- Encloses two wound rods potted in cement, takes up part of each heat pulse and passes 75 W to still air. It runs at about 200 °C and is earthed through its fixing.
- Datum: middle of its length and width, seat z = 0.
- Rod holders: 25.4 wide, 53 high, centred at z 30; they slide in lengthwise.
- Potted block: from y -65 to 65.5. It must not work loose.
- Seat: a flat steel deck, 55 wide.
- Fixings from below: M4 screw at (5, 75) with a 10 mm toothed flange nut, which makes the earth contact, 4 mm rivet at (-5, -75) with a 15 mm washer. Nut and washer go on inside, and the nut is tightened from above.
- Both fixings are set cold and must allow for growth.
- Quantity: 4,000 a year.

A constant section that must spread heat points to an aluminium extrusion, here 6063-T6, sawn, slotted and drilled. The bore is 26 x 54, which gives the holders 0.3 mm of play at each side and 0.5 mm above and below. Side walls are 2 mm, floor and roof 3 mm. A V-groove 1 mm deep in floor and roof still leaves 2 mm of metal. But it runs lengthwise, so it does not stop the potted block from sliding along the bore, and the aluminium grows more than the cement and can break the bond. With the grooves alone, the block could work loose. So there is a 5 mm hole through each side wall at y 0, z 30, taped over outside while the cement is poured. The cement fills both holes and locks the block.

The fixings lie beyond the potted block, and the nut needs access from above. I saw both ends at 17°, so the floor is 167 long but the roof only 130. The roof ends at y 65, clear of the nut.

Between the fixings, 150 mm grows by 150 × 23e-6 × 180 = 0.6 mm. Each slot is 4.5 wide, open at the end, and runs 1.25 mm past the fastener's shank, which is ample.

CAD program (build123d, mm):

```python
"""Element housing. The origin is at mid-height here, so the seat is at z = -30."""

from math import radians, tan
from build123d import *

M4_HOLE = 4.5
CASE_L = 167
CASE_W = 30
CASE_H = 60
CASE_MITRE = 17
CASE_RAKE = CASE_H * tan(radians(CASE_MITRE))
CASE_WALL, CASE_FLOOR, CASE_R, GROOVE = 2, 3, 0.5, 1
BORE_W, BORE_H = CASE_W - 2 * CASE_WALL, CASE_H - 2 * CASE_FLOOR
CASE_FIX = (5, 75)  # one slot at each end, on opposite sides
CASE_SLOT = (CASE_FIX[0], CASE_FIX[1] - 1)  # room for the housing to grow when hot
LOCK_HOLE = 5  # one in each side wall; the cement fills them and cannot slide


def mirrored(half):
    """A whole outline from its right half."""
    return [*half, *[(-x, y) for x, y in reversed(half)]]


def bore_section(play=0):
    """The hollow of the extrusion, with a lengthwise V-groove in roof and floor."""
    with BuildSketch() as section:
        RectangleRounded(BORE_W - 2 * play, BORE_H - 2 * play, CASE_R)
        with GridLocations(0, BORE_H - 2 * play, 1, 2):
            RegularPolygon(GROOVE, 4)
    return section.sketch


with BuildPart() as housing:
    with BuildSketch(Plane.XZ):
        RectangleRounded(CASE_W, CASE_H, CASE_R)
        add(bore_section(), mode=Mode.SUBTRACT)
    extrude(amount=CASE_L / 2, both=True)
    with BuildSketch(Plane.YZ):
        Polygon(*mirrored([(CASE_L / 2, -CASE_H / 2), (CASE_L / 2 - CASE_RAKE, CASE_H / 2)]), align=None)
    extrude(amount=CASE_W, both=True, mode=Mode.INTERSECT)
    with BuildSketch(Plane.XY.offset(-CASE_H / 2)):
        with PolarLocations(0, 2):
            SlotCenterPoint((CASE_FIX[0], CASE_L / 2), CASE_SLOT, M4_HOLE)
    extrude(amount=CASE_FLOOR, mode=Mode.SUBTRACT)
    Cylinder(LOCK_HOLE / 2, 2 * CASE_W, rotation=(0, 90, 0), mode=Mode.SUBTRACT)

result = housing.part
```
